Needed: the removable underside of a folding drone's body, which gives access to the main board. Datum: x forward, y left, z up from the floor, in mm.

1. The frame's rim lies at z 26.5. Corners of its left half: (-99, 15.5), (-79, 28), (47, 26.7). At the rim, the frame's outer face lies 0.2 inside the lines between them, and its inner face 1.3.
2. Frame bosses for 2 mm screws end at z 26.5, at (29.5, ±21.3) and (-91, ±8).
3. Downward sensors: 5 mm cameras at (4, 0) and (-40, 0), 5 mm lamps at (-26, ±6), and a 6 x 12 range sensor at (-11, 0). They end between z 22.6 and 22.9.
4. The main board is 44 wide and 1.2 thick, and its underside is at z 30. Above it, a baffle of the frame at x 12.8 ends at z 31.6. Intake air ahead of x 12.8 must not mix with exhaust behind it, which leaves through this part.
5. Arm roots of 16 mm diameter turn at (-71, ±29, 31), about axes that point outward, 24 degrees forward and 6 degrees up, and their wires swing beneath them.
6. Dry outdoor use; 100,000 a year.

The cover is a shallow PC-ABS tray with a 1.2 mm wall, injection moulded and parted at its rim. Its floor lies at z 22.5, so the sensors' faces end just inside it. The camera windows flare by 20 degrees a side to keep the edge out of view.

Four screw wells carry the heads up to 1.2 mm below the frame's bosses, so the screws clamp a short, solid seat. Three tabs on each side reach 1.5 mm above the rim, just inside the frame's wall, and locate the cover. Alone, each tab would leave a slit under 0.1 mm wide and about 0.7 mm deep to the tray's wall, too thin for the mould's steel, so a shoulder behind it fills that slit up to the rim.

A cross rib at x 12.8 rises to 0.4 mm under the main board and parts the two air streams. If it were as low beside the board, a way 3.7 mm wide and 2 mm high would stay open on each side, between the board's edge and the frame's wall, and exhaust would get back to the intake. So the rib's ends beyond y ±22.4 rise to z 31.2, 0.4 mm under the frame's baffle, and stand 0.4 mm clear of the frame's wall. Up to the rim, a shoulder joins each end to the tray's wall: the slit that it fills, 0.2 to 0.3 mm wide and about 1.5 mm deep, would be too thin for the mould's steel. Six slots of at least 1.9 x 18 mm near the tail let the exhaust out.

At the rear hinges the rim is cut away for the turning roots and the swinging wires. A blister under each lowers the floor by 1.8 mm and gives those wires room.

CAD program (FreeCAD, mm):

```python
"""Belly cover."""

import math
import FreeCAD as App
import Part
from FreeCAD import Vector

SIDES = (1, -1)
WALL = 1.2
CORNER_R = WALL / 2
SEAT_R = 0.2
DRAFT, SHUT_OFF = 1.0, 4  # on the walls, and where steel shuts on steel
LONG_DRAFT = 0.6  # on the air baffle
CLEAR = 2.4
TAIL_X = -99
BOW_X = 47
BELLY_Z, RIM_Z = 22.5, 26.5
TAIL_PLAN = [(TAIL_X, 15.5, 7), (-79, 28, 10)]
HULL_PLAN = [*TAIL_PLAN, (BOW_X, 26.7, 8)]
WIRE_NOTCH, WIRE_NOTCH_DROP = (0.5, 7.5, -9, 9), 7.4  # in the cover's rim: its plan and its depth from the places in TANGS
BELLY_SCREWS, BELLY_SCREW_Z = [(29.5, 21.3), (-91, 8)], RIM_Z - WALL
EYE_D = 5
MAIN_BOARD = (-58, 32, 22, 30, 1.2)
DOWN_EYE_XS, RANGE_X, LANDING_LIGHT = (4, -40), -11, (-26, 6)
BAFFLE_X, BAFFLE_Z = 12.8, 31.6  # parts the intake's room from the exhaust's; the frame's part of it ends at this height
REAR_ROOT = (-69, 34.5, 32)
REAR_HEADING = 132
REAR_DROOP = 3
REAR_ROLL = 7.5
REAR_SKEW = 66
REAR_DEPTH = 6
TANG_DROP = 1.2
ALONG, ACROSS, UP = Vector(1, 0, 0), Vector(0, 1, 0), Vector(0, 0, 1)


def tan(degrees):
    return math.tan(math.radians(degrees))


def paired(spots):
    return [(x, side * y) for x, y in spots for side in SIDES]


def whole(half):
    """A symmetric outline from its left half."""
    return [*half, *((x, -y, r) for x, y, r in reversed(half))]


def oblong(x0, x1, y0, y1, r=0):
    return [(x0, y0, r), (x1, y0, r), (x1, y1, r), (x0, y1, r)]


def centred(w, h, r=0, x=0, y=0):
    return oblong(x - w / 2, x + w / 2, y - h / 2, y + h / 2, r)


def ring(corners, z=0, grow=0):
    """A closed outline through rounded corners, grown outward, at the height z."""
    points = [Vector(c[0], c[1], z) for c in corners]
    hand = math.copysign(1, sum(a.x * b.y - a.y * b.x for a, b in zip(points, points[1:] + points[:1])))
    bends = []
    for k, p in enumerate(points):
        a, b = (p - points[k - 1]).normalize(), (points[(k + 1) % len(points)] - p).normalize()
        turn = math.atan2(a.cross(b).z, a.dot(b))
        p = p + Vector(a.y + b.y, -a.x - b.x, 0) * (hand * grow / (1 + a.dot(b)))
        bend = [p]
        if len(corners[k]) > 2 and corners[k][2]:
            r = max(corners[k][2] + grow * hand * math.copysign(1, turn), 0.25)
            reach = r * math.tan(abs(turn) / 2)
            bend = [p - a * reach, p + (b - a).normalize() * (r / math.cos(turn / 2) - r), p + b * reach]
        bends.append(bend)
    edges = []
    for bend, following in zip(bends, bends[1:] + bends[:1]):
        if len(bend) == 3:
            edges.append(Part.Arc(*bend).toShape())
        if (following[0] - bend[-1]).Length > 1e-6:
            edges.append(Part.LineSegment(bend[-1], following[0]).toShape())
    return Part.Wire(edges)


def stack(corners, *levels):
    """One outline lofted through levels (z, grow)."""
    return Part.makeLoft([ring(corners, *level) for level in levels], True, True)


def drafted(corners, z0, z1, angle=DRAFT):
    """A prism that has its size at z0 and narrows toward z1; a negative angle widens it."""
    return stack(corners, (z0, 0), (z1, -abs(z1 - z0) * tan(angle)))


def post(x, y, z0, z1, d, angle=0):
    """A round boss or hole of diameter d at z0 that narrows toward z1."""
    h, foot, way = abs(z1 - z0), Vector(x, y, z0), Vector(0, 0, z1 - z0)
    if angle:
        return Part.makeCone(d / 2, d / 2 - h * tan(angle), h, foot, way)
    return Part.makeCylinder(d / 2, h, foot, way)


def footed(x, y, top, base, d, r=CORNER_R):
    """An upright boss with a radius at its root."""
    root = d / 2 + (top - base) * tan(DRAFT)
    profile = [(0, top), (d / 2, top), (root, base, r), (root + r, base), (root + r, base - WALL / 2), (0, base - WALL / 2)]
    face = Part.Face(ring(profile))
    face.rotate(Vector(0, 0, 0), ALONG, 90)
    return face.revolve(Vector(0, 0, 0), UP, 360).translated(Vector(x, y, 0))


def both(*solids):
    return [s for solid in solids for s in (solid, solid.mirror(Vector(0, 0, 0), ACROSS))]


def common(a, b):
    return max(a.common(b).Solids, key=lambda s: s.Volume)


def rounded(solid, z, r=CORNER_R):
    """The solid with a radius round its flat end at the height z."""
    return solid.makeFillet(r, [e for e in solid.Edges if abs(e.CenterOfMass.z - z) < 1e-4])


def join(part, *solids):
    return part.fuse(list(solids)).removeSplitter()


def cut(part, *solids):
    return part.cut(list(solids))


def hull_y(x):
    (x0, y0, _), (x1, y1, _) = HULL_PLAN[1:]
    return y0 + (y1 - y0) * (x - x0) / (x1 - x0)


def rear_sleeve_in_arm(side=1):
    turn = App.Rotation(UP, -side * REAR_SKEW) * App.Rotation(ACROSS, 90)
    return App.Placement(turn.multVec(Vector(0, 0, -REAR_DEPTH)), turn)


def rear_arm(side):
    x, y, z = REAR_ROOT
    turn = App.Rotation(UP, side * REAR_HEADING) * App.Rotation(ACROSS, REAR_DROOP) * App.Rotation(ALONG, -side * REAR_ROLL)
    return App.Placement(Vector(x, side * y, z), turn)


def tang(hinge):
    way = hinge.Rotation.multVec(UP)
    return App.Placement(hinge.Base - UP * TANG_DROP, App.Rotation(UP, math.degrees(math.atan2(-way.y, -way.x))))


HINGES = [rear_arm(s) * rear_sleeve_in_arm(s) for s in SIDES]
TANGS = [tang(h) for h in HINGES]  # 1.2 under each rear hinge, X inward


def at_tangs(solid):
    """The solid at the left rear hinge and its mirror image at the right one."""
    return [s.transformed(place.toMatrix()) for s, place in zip(both(solid), TANGS)]


def hinge_niche():
    """Room for the left rear arm's root, open downward."""
    return drafted([(1.1, -14), (1.1, 9.6, 1), (-9, 9.6), (-9, -14)], 9.6, -14, -DRAFT)


def wire_notch():
    """The way on which the left rear arm's wires swing through under its hinge pin as it folds."""
    return drafted(oblong(*WIRE_NOTCH), -WIRE_NOTCH_DROP, 0, -SHUT_OFF)


def belly(inset=0):
    """The belly cover's outer body, with a blister under each rear hinge."""
    top = RIM_Z + (1 if inset else 0)
    tray = stack(whole(HULL_PLAN), (BELLY_Z + inset, -3 - inset / 2), (BELLY_Z + 0.8 + inset * 0.8, -1.4 - inset * 0.7), (BELLY_Z + 2.4 + inset * 0.3, -0.35 - inset), (top, -0.2 - inset))
    plan = [(-88, 12, 2), (-86, 22, 3), (-78, 27, 6), (-52, 26.6, 4), (-52, 12, 4)]
    blister = stack(plan, (BELLY_Z - 1.8 + inset, -3 - inset / 2), (BELLY_Z + inset / 2, -0.6 - inset), (RIM_Z - 1, -inset))
    return join(tray, *both(blister))


def make_belly_cover():
    cover = cut(belly(), belly(WALL))
    # The lower part of the air baffle; its ends rise beside the main board
    cover = join(cover, drafted(centred(0.9, 2 * hull_y(BAFFLE_X) - 3.6, 0, BAFFLE_X), BAFFLE_Z - 0.4, BELLY_Z + 0.9, -LONG_DRAFT))
    foot = [e for e in cover.Edges if e.Length > 40 and abs(e.CenterOfMass.x - BAFFLE_X) < 1 and abs(e.CenterOfMass.z - BELLY_Z - WALL) < 1e-3]
    cover = cover.makeFillet(CORNER_R, foot)
    cover = cut(cover, drafted(centred(3, 2 * MAIN_BOARD[2] + 0.8, 0, BAFFLE_X), MAIN_BOARD[3] - 0.4, BAFFLE_Z, -LONG_DRAFT))
    cover = cut(cover, *at_tangs(hinge_niche()), *at_tangs(wire_notch()))
    # Screw wells and locating tabs
    room = belly(WALL / 3)
    cover = join(cover, *(common(footed(x, y, BELLY_SCREW_Z + WALL, BELLY_Z + WALL, 6.6), room) for x, y in paired(BELLY_SCREWS)))
    cover = cut(cover, *(s for x, y in paired(BELLY_SCREWS) for s in (rounded(post(x, y, BELLY_SCREW_Z, 18, 4.4, -DRAFT), BELLY_SCREW_Z, SEAT_R), post(x, y, 20, 30, CLEAR))))
    cover = join(cover, *both(*(drafted(oblong(x - 3, x + 3, hull_y(x) - 2.6, hull_y(x) - 1.55, 0.3), RIM_Z + 1.5, BELLY_Z + 1.1, -DRAFT) for x in (-32, -4, 36))))
    # Shoulders up to the rim fill the slits between the tray's wall and the tabs and baffle
    cover = join(cover, *both(*(drafted(centred(w, 0.8, 0, x, hull_y(x) - 1.6), RIM_Z, BELLY_Z + 1.8, -DRAFT) for x, w in ((-32, 6.4), (-4, 6.4), (36, 6.4), (BAFFLE_X, 1.4)))))
    # Sensor windows, air outlets and rests
    cover = cut(cover, *(post(x, 0, 25, 20, EYE_D + 0.2, -20) for x in DOWN_EYE_XS), *both(post(*LANDING_LIGHT, 25, 20, EYE_D + 0.4, -3)), drafted(centred(6.4, 12.4, 2.2, RANGE_X), 25, 20, -3))
    cover = cut(cover, *(drafted(centred(1.8, 18, 0.8, -80 + 4 * k), 25, 20, -3) for k in range(6)))
    return join(cover, *both(*(drafted(centred(w, 2.4, 1, x, 21), BELLY_Z + 0.3, BELLY_Z - 1, 10) for x, w in ((-42, 4), (18, 6)))))


result = make_belly_cover()
Part.show(result)
```
